When a tray is pushed home on a shaker table, its upright rear flange must find its exact place and sit there without play. This part does that, in pairs. The flange is 4 mm thick with a 13 mm hole, and its rear face should come to rest 3 mm in front of an upright steel bracket. The part stands on that bracket and is held by an M5 screw through it, which reaches 7 mm into the part. Side guides bring the hole to within about 1 mm of the axis. Two sprung hooks at the tray's front edge then wedge it on to the pair and keep it there until they are pressed down. In use the tray pushes with up to 260 N along the axis or across it at 400 rpm, and it must come away freely by hand. Nothing limits the length forward up to 25 mm. Spills and ethanol reach it. Quantity: 1,200 a year.

A taper centres the hole and takes up its play in one movement. I turn the part from 303 bar, which machines easily and stands the cleaning.

The radius changes by 0.25 mm for each millimetre, a half angle of 14 degrees. It lets go by itself while friction is below 0.25. The tray's dry aluminium can exceed that on steel, so the pull that frees it is to be tested. The diameter is 13 mm exactly 3 mm from the base, so the flange stops there.

The base is 14 mm across with a 1 mm straight rim, and the tip is 6 mm. At 17 mm long, the tip enters the hole with 3.5 mm to spare all round, more than the guides leave to chance. The load acts only 3 mm from the base, so bending is slight. The M5 thread is 10 mm deep and leaves about 2 mm of wall at its end.

The model, in OpenSCAD:

```openscad
// Cone. The tray's flange seats on its taper.

$fn = 96;

CONE_D = 13;
CONE_SEAT = 3;
CONE_TAPER = 0.25;
CONE_L = 17;
CONE_TAP = 10;
TAP_D = 5;
eps = 0.01;

// Radius of the taper at height z.
function cone_r(z) = CONE_D / 2 + CONE_TAPER * (CONE_SEAT - z);

CONE = [
    [0, 0],
    [cone_r(1), 0],
    [cone_r(1), 1],
    [cone_r(CONE_L), CONE_L],
    [0, CONE_L]
];

difference() {
    rotate_extrude()
        polygon(CONE);
    translate([0, 0, -eps])
        cylinder(d = TAP_D, h = CONE_TAP + eps);
}
```
